A child's prosthetic finger is hard plastic and slips on cans and handles. Design the pad that is bonded to its palm side.

Origin at the finger's outer joint, z toward the tip, y toward the back. The land for the pad follows the line (y, z) = (-10.5, -2), (-11.3, 25), (-24, 51), with the corner rounded to 12 mm, and is flat across the finger. It is free from z = 5.7 to the fingertip at 45. The finger is 7 mm wide up to z = 14 and 11 mm from there, and narrows toward the tip. Its sides are rounded, so the flat itself is narrower: about 8 mm at z = 20, and only about 4.4 mm near z = 35.

In use the fingertip presses with about 3 N, and with up to 9 N when something forces the finger open. The pad meets skin oil, crumbs and some gear grease from the knuckle. Keep it thin, so that the grip doesn't feel soft. Quantity: 300 a year.

Grip on smooth things, and a bond that lasts, are what matter here. Nitrile rubber stands grease and skin oil. The pad is pressed in a two-part mould that parts on the pad's back, so the gripping side has no flash line.

It is a strip 4.2 mm wide, running from z = 6 to 45, and 1 mm thick along y, which makes 0.9 mm square to the land beyond the bend. It is moulded to the land's bend of about 24 degrees. A flat strip would have to be forced round that corner and would keep peeling at its ends. The ends are fully round, which leaves no corner to lift.

The flat sets the width. The edges of a 5.5 mm strip would overhang it from about z = 31 to 42, by up to 0.55 mm a side, and could start to peel there. At 4.2 mm the strip stays on the flat, with about 0.1 mm to spare a side at the narrowest place, so it must be bonded on the middle of the finger. The studs take up 4.1 mm of its width.

On the face stand 34 studs, 0.9 mm across and 0.35 mm high, in staggered rows 1.6 mm apart. They press into soft things, and the channels between them take up crumbs. All studs point the same way, straight out of the mould.

The model, in FreeCAD:

```python
"""Grip pad."""

import FreeCAD as App
import Part
from FreeCAD import Vector

FINGER_W = 13
LAND, LAND_R = [(-10.5, -2), (-11.3, 25), (-24, 51)], 12  # the face that the pad lies on
PAD_W, PAD_T, PAD_Z = 4.2, 1, (6, 45)  # the land's flat is only about 4.4 wide near z = 35
STUD_D, STUD_H, STUD_PITCH, STUD_SIDE, STUD_ROWS = 0.9, 0.35, 3.2, 1.6, 11
FAR = 60  # how far a cut runs out


def before_land(lift=0):
    """All that lies on the palm side of the pad's land, or of the same face moved by lift toward the palm, along y."""
    line = [(y - lift, z) for y, z in LAND]
    outline = line + [(-FAR, line[-1][1]), (-FAR, line[0][1]), line[0]]
    profile = Part.Face(Part.makePolygon([Vector(-FINGER_W, y, z) for y, z in outline]))
    room = profile.extrude(Vector(2 * FINGER_W, 0, 0))
    bend = Vector(0, *line[1])
    return room.makeFillet(LAND_R, [e for e in room.Edges if (e.CenterOfMass - bend).Length < 1e-3])


low, high = PAD_Z
middle = (low + high) / 2
spots = [
    (x, middle + (i - (STUD_ROWS - 1) / 2) * STUD_PITCH)
    for x in (-STUD_SIDE, STUD_SIDE)
    for i in range(STUD_ROWS)
]
spots += [(0, middle + (i - STUD_ROWS / 2) * STUD_PITCH) for i in range(STUD_ROWS + 1)]
studs = Part.makeCompound(
    [Part.makeCylinder(STUD_D / 2, FAR / 2, Vector(x, 0, z), Vector(0, -1, 0)) for x, z in spots]
)
studs = studs.cut(before_land(PAD_T + STUD_H))

r = PAD_W / 2
slot = Part.Wire([
    Part.LineSegment(Vector(r, 0, low + r), Vector(r, 0, high - r)).toShape(),
    Part.Arc(Vector(r, 0, high - r), Vector(0, 0, high), Vector(-r, 0, high - r)).toShape(),
    Part.LineSegment(Vector(-r, 0, high - r), Vector(-r, 0, low + r)).toShape(),
    Part.Arc(Vector(-r, 0, low + r), Vector(0, 0, low), Vector(r, 0, low + r)).toShape(),
])
pad = Part.Face(slot).extrude(Vector(0, -FAR / 2, 0))
pad = pad.cut(before_land(PAD_T))
pad = pad.fuse(studs.Solids).removeSplitter()
pad = pad.common(before_land()).removeSplitter()

result = pad
Part.show(result)
```
